Under the front and rear service doors of a steel equipment cabinet, a rail joins two corner posts that stand 740 mm apart, and carries the door's lower pivot. Take the middle of the door opening's lower edge, on the cabinet's outer face, as datum: the rail's top is level with it, castor plates lie 40 mm below, the 1.5 mm skin covers its front, and the floor sheet starts 43 mm back. Two steel bosses, 10 mm across and 12 mm long, must sit flush in its top, for the pivot at 270 mm to the right and 10 mm back, and for the pin of the door's stay at 175 mm to the right and 31.5 mm back. The heavier door weighs about 9 kg, and a pull of 150 N on its handle when fully open loads the pin with 540 N, level. We need 120 a year, one pattern for both ends.

This rail is a spacer between posts that must also hold two small bosses exactly where the door needs them.

Square tube of 40 x 40 x 3 mm in S235 fills the height between castor plates and door opening, and ends 1.5 mm short of the floor sheet. It is sawn to 740 mm, drilled in a jig, welded between the posts and powder coated with the frame.

The two holes are 10.2 mm, so a 10 mm boss can be lined up before it is welded. Each has a 2 mm bevel at its mouth: the weld lies in it and can be ground flush, which leaves the top flat under the door. The holes go through the upper wall only.

The stay's pull bends the rail sideways. With 540 N acting 195 mm from one post and 545 mm from the other, the moment is 78 N m; over about 4.6 cm³ at the pin's hole that gives 17 MPa, far below the steel's 235 MPa.

The part in OpenSCAD (millimetres):

```openscad
// Bottom cross rail. The origin is the tube's middle, 21.5 behind and 20 below
// the middle of the door opening's lower edge; x runs right, y back, z up.

$fn = 96;
eps = 0.01;

WIDTH = 870;
SHEET = 1.5;  // skins and doors; the inside bend radius is one thickness
GAP = 3;
OPENING_W = 570;
PIVOT_IN = 12;
PIVOT_DEEP = 10;
BOSS_HOLE = 10.2;
BOSS_BEVEL = 2;
BOSS_IN = 10;
STAY_PIN = 95;
TUBE = 40;
TUBE_WALL = 3;
TUBE_R = 4.5;
SILL_W = 25;
POST_X = WIDTH / 2 - SILL_W - TUBE / 2;
POST_Y = SHEET + TUBE / 2;
CROSS_L = 2 * POST_X - TUBE;
RAIL_DEEP = SHEET + TUBE - BOSS_IN;

// Centres of the holes in the top of the rail
PIVOT_X = OPENING_W / 2 - GAP - PIVOT_IN;
PIVOT = [PIVOT_X, PIVOT_DEEP - POST_Y];
STAY = [PIVOT_X - STAY_PIN, RAIL_DEEP - POST_Y];

module rounded(w, h, r) {
    offset(r = r)
        square([w - 2 * r, h - 2 * r], center = true);
}

// Hollow section along x, about its middle.
module tube(length, w = TUBE) {
    rotate([90, 0, 90])
        linear_extrude(length, center = true)
            difference() {
                rounded(w, TUBE, TUBE_R);
                rounded(w - 2 * TUBE_WALL, TUBE - 2 * TUBE_WALL, TUBE_R - TUBE_WALL);
            }
}

// Hole down from z = 0, with a bevel at its mouth.
module drill(d, deep, bevel) {
    rotate_extrude()
        polygon([
            [0, -deep],
            [d / 2, -deep],
            [d / 2, -bevel],
            [d / 2 + bevel + eps, eps],
            [0, eps]
        ]);
}

difference() {
    tube(CROSS_L);
    for (p = [PIVOT, STAY])
        translate([p[0], p[1], TUBE / 2])
            drill(BOSS_HOLE, 2 * TUBE_WALL, BOSS_BEVEL);
}
```
